Your part ties both sides of a wearable arm's hand frame together and carries the wearer's grip bar. One a year.

Datum: the frame's middle, u forward, w up; all points apply on both sides. A wrist bracket, 108 mm wide, fits inside: M4 screws into it at u = 14 and 22.5, w = 0, and 3 mm spring pins at (12, 5) and (25, 5). Side plates lie outside, 116 mm apart. Their M4 screws end in your part at u = 1 and -9, w = 0, with spring pins at (3.5, -5) and (-12.5, 5). The grip bar, 16 mm thick and 108 mm long, takes an M5 screw at each end, at (5, -27).

The wearer's wrist passes below, so nothing may cross behind the grip under w = -10. The bracket joint carries 10 N m over both sides, up to 385 N a pin; the bar carries 100 N.

Between a 108 mm bracket and plates 116 mm apart there is room for 4 mm a side. I laser-cut one flat strip of S235, 16 mm high, roll it to a U and black it. One strip keeps both sides parallel with no joint at the back, and mild steel rolls easily.

The straight legs run from u = -17 to 28. Behind them the strip turns in a half circle of 54 mm inside radius. It reaches only 8 mm below the middle, so the wrist passes under it.

Each leg has a lug for the grip bar, cut in one piece with it, 16 mm wide and rounded to the bar's own radius, with 3 mm fillets. A fore-and-aft pull of 50 N on a lug, 19 mm below the leg, gives about 6 MPa.

The side plates' M4 holes are tapped: 4 mm is one diameter of thread. The pin holes are drilled right through with small lead-ins. A pin at 385 N presses on 3 x 4 mm, or 32 MPa.

The part in build123d (millimetres):

```python
"""Hoop. A strip rolled to a U over the back of the wearer's hand."""

import math
from collections import namedtuple
from build123d import *

PITCH = {2: 0.4, 2.5: 0.45, 3: 0.5, 4: 0.7, 5: 0.8, 6: 1}  # ISO metric coarse
CLEAR = {2: 2.2, 2.5: 2.7, 3: 3.4, 4: 4.5, 5: 5.5}
LEAD_IN = 0.3
DRILL_POINT = 118
BAR_D = 16
BAR_X = 5
BAR_DROP = 27
HOOP_IN = 54
HOOP_T = 4
HOOP_H = 16
HOOP_FILLET = 3
HOOP_TIP, HOOP_ARC = 28, -17
HOOP_TRAY_SCREWS, HOOP_GUSSET_SCREWS = (14, 22.5), (1, -9)
DOWEL_D = 3
TRAY_DOWELS, GUSSET_DOWELS = [(12, 5), (25, 5)], [(3.5, -5), (-12.5, 5)]
UP = (Align.CENTER, Align.CENTER, Align.MIN)
SIDES = (1, -1)
HOOP_OUT = HOOP_IN + HOOP_T


def facing(at, way, x_dir=None):
    """A place at a point, with its Z along way."""
    return Location(Plane(origin=at, x_dir=x_dir, z_dir=way))


Bore = namedtuple("Bore", "kind at way d depth sink blind")


def drilled(at, way, d, depth, sink=0):
    return Bore("drill", at, way, d, depth, sink, False)


def tapped(at, way, d, depth, blind=False):
    return Bore("tap", at, way, d, depth, 0, blind)


def pilot(bore):
    """Diameter and full depth of the drill that goes before a tap or reamer."""
    if bore.kind == "tap":
        return round(bore.d - PITCH[bore.d], 2), bore.depth + 2 * PITCH[bore.d] * bore.blind
    return (round(bore.d - 0.19, 1), bore.depth + bore.blind) if bore.kind == "ream" else (bore.d, bore.depth)


def rod(at, way, d, long, mode=Mode.ADD):
    with Locations(facing(at, way)):
        Cylinder(d / 2, long, align=UP, mode=mode)


def cut(bores):
    for bore in bores:
        rod(bore.at, bore.way, bore.d, bore.depth, Mode.SUBTRACT)
        with Locations(facing(bore.at, bore.way)):
            if bore.sink:
                Cone(bore.sink / 2, bore.d / 2, (bore.sink - bore.d) / 2, align=UP, mode=Mode.SUBTRACT)
            if bore.blind:
                d, depth = pilot(bore)
                Cylinder(d / 2, depth, align=UP, mode=Mode.SUBTRACT)
                with Locations((0, 0, depth)):
                    Cone(d / 2, 0, d / 2 / math.tan(math.radians(DRILL_POINT / 2)), align=UP, mode=Mode.SUBTRACT)


def corners(sketch, *near):
    """The sketch's corners nearest to these points."""
    return [sketch.vertices().sort_by_distance((*p, 0))[0] for p in near]


def dowel_hole(at, way, depth):
    return drilled(at, way, DOWEL_D, depth, sink=DOWEL_D + 2 * LEAD_IN)


HOOP_BORES = [bore for side in SIDES for bore in (
    *[drilled((u, side * HOOP_OUT, 0), (0, -side, 0), CLEAR[4], HOOP_T) for u in HOOP_TRAY_SCREWS],
    drilled((BAR_X, side * HOOP_OUT, -BAR_DROP), (0, -side, 0), CLEAR[5], HOOP_T),
    *[tapped((u, side * HOOP_OUT, 0), (0, -side, 0), 4, HOOP_T) for u in HOOP_GUSSET_SCREWS],
    *[dowel_hole((u, side * HOOP_OUT, w), (0, -side, 0), HOOP_T) for u, w in (*TRAY_DOWELS, *GUSSET_DOWELS)])]


def hoop_leg():
    """The straight part of one side, with the lug that carries the cross bar."""
    with BuildSketch() as leg:
        with Locations((HOOP_ARC, 0)):
            Rectangle(HOOP_TIP - HOOP_ARC, HOOP_H, align=(Align.MIN, Align.CENTER))
        with Locations((BAR_X, -BAR_DROP)):
            Circle(BAR_D / 2)
            Rectangle(BAR_D, BAR_DROP, align=(Align.CENTER, Align.MIN))
        fillet(corners(leg, *[(BAR_X + side * BAR_D / 2, -HOOP_H / 2) for side in SIDES]), HOOP_FILLET)
    return leg.sketch


leg = hoop_leg()
with BuildPart() as hoop:
    with BuildSketch():
        with Locations((HOOP_ARC, 0)):
            Circle(HOOP_OUT)
            Circle(HOOP_IN, mode=Mode.SUBTRACT)
            Rectangle(2 * HOOP_OUT, 4 * HOOP_OUT, align=(Align.MIN, Align.CENTER), mode=Mode.SUBTRACT)
    extrude(amount=HOOP_H / 2, both=True)
    with BuildSketch(Plane.XZ.offset(HOOP_IN), Plane.XZ.offset(-HOOP_OUT)):
        add(leg)
    extrude(amount=HOOP_T)
    cut(HOOP_BORES)

result = hoop.part
```
